On the rear end of every stator tooth, one of these keeps the coil off the iron, holds a 0.6 mm terminal pin and supports a wiring board 4 mm above the stack. Radii are from the motor's axis: the tooth is 3.2 mm wide and runs from 12 to 16.2 mm, the back iron fills a 30° sector out to 18.4, a 1.4 × 1 mm locating hole lies at 16.8 and the pin at 16.85. The coil lies between 12.66 and 16.04, building up 1.5 mm at its inner end and 2.4 at its outer; its wire end is wrapped 1.1 mm thick and 1 mm high on the pin, under the board. Slot films stand 1.4 mm proud beside the tooth. Expect 130 °C and a 200 V class supply; 1.2 million a year.

Heat, voltage and 1.2 million pieces a year point to moulding in flame-retardant PBT-GF30.

A 1.5 mm plate covers the tooth's end. It is 3.1 mm wide there, so it slips between the slot films, and its lower edges are chamfered to lead it in. A tapered peg, 1.3 × 0.9 mm, locates it in the iron.

Two cheeks hold the coil. The inner one is 3.2 mm above the stack, against 1.5 + 1.5 = 3.0 mm of plate and coil. The outer is 4 mm, against 3.9, and its top carries the board.

A 2.2 mm notch through the outer cheek gives the wire its way to the pin. The notch's floor is 2.6 mm up, so the 1 mm wrap ends 0.4 mm under the board. Below the floor, a 0.56 mm hole, 1.7 mm deep, grips the pin.

CAD program (CadQuery, mm):

```python
"""Terminal insulator. The rear end's cap; its outer cheek holds a terminal pin in a notch, and carries the wiring board."""

import math
import cadquery as cq

LEAD_IN = 0.3
STATOR_D = 36.8
STATOR_BORE = 24
SLOTS = 12
TOOTH_W = 3.2
BACK_U = 16.2
HALF_PITCH = 180 / SLOTS
CAP_PEG_U, CAP_PEG_HOLE, CAP_PEG_L, CAP_PLAY = 16.8, (1.4, 1), 1, 0.05
CAP_D, CAP_T, CAP_GAP = 35.6, 1.5, 0.2
INNER_CHEEK, OUTER_CHEEK = (5, 3.2), (8, 4)  # width, height over the stack
COIL_U = (12.66, 16.04)
TERMINAL_U = 16.85
TERMINAL_D = 0.6
TERMINAL_GRIP = 0.04
TERMINAL_FOOT = 0.9
WRAP_NOTCH = (2.2, 2.6)


def slope(length, angle):
    return length * math.tan(math.radians(angle))


def ring(outer_d, height):
    return cq.Workplane("XY").circle(outer_d / 2).circle(STATOR_BORE / 2).extrude(height)


def tooth_cap(cheek_d):
    """Covers one end of a tooth. A peg locates it, its chamfers lead it in between the liners, and two cheeks keep the coil in place."""
    flank, back, far = TOOTH_W / 2 - CAP_PLAY, BACK_U + CAP_PLAY, STATOR_D / 2
    side = [(0, flank), (back, flank), *[(u, slope(u, HALF_PITCH) - CAP_GAP / 2) for u in (back, far)]]
    plate = (
        cq.Workplane("XY")
        .polyline([(u, -v) for u, v in side] + side[::-1])
        .close()
        .extrude(CAP_T)
        .intersect(ring(CAP_D, CAP_T))
        .faces("<Z")
        .edges()
        .chamfer(LEAD_IN)
    )
    peg = (
        cq.Workplane("XY")
        .center(CAP_PEG_U, 0)
        .slot2D(*[size - 2 * CAP_PLAY for size in CAP_PEG_HOLE])
        .extrude(-CAP_PEG_L, taper=5)
    )
    inner_cheek = (
        cq.Workplane("XY", origin=(0, 0, CAP_T))
        .box(COIL_U[0], INNER_CHEEK[0], INNER_CHEEK[1] - CAP_T, centered=(False, True, False))
        .intersect(ring(CAP_D, INNER_CHEEK[1]))
    )
    outer_cheek = (
        cq.Workplane("XY", origin=(COIL_U[1], 0, CAP_T))
        .box(far, OUTER_CHEEK[0], OUTER_CHEEK[1] - CAP_T, centered=(False, True, False))
        .intersect(ring(cheek_d, OUTER_CHEEK[1]))
    )
    return plate.union(peg).union(inner_cheek).union(outer_cheek)


width, floor = WRAP_NOTCH
seat = cq.Workplane("XY", origin=(TERMINAL_U, 0, floor))
notch = seat.box(CAP_D / 2 - COIL_U[1] + 1, width, OUTER_CHEEK[1], centered=(True, True, False), combine=False)
pin_hole = seat.circle((TERMINAL_D - TERMINAL_GRIP) / 2).extrude(TERMINAL_FOOT - floor, combine=False)

result = tooth_cap(CAP_D).cut(notch).cut(pin_hole)
```
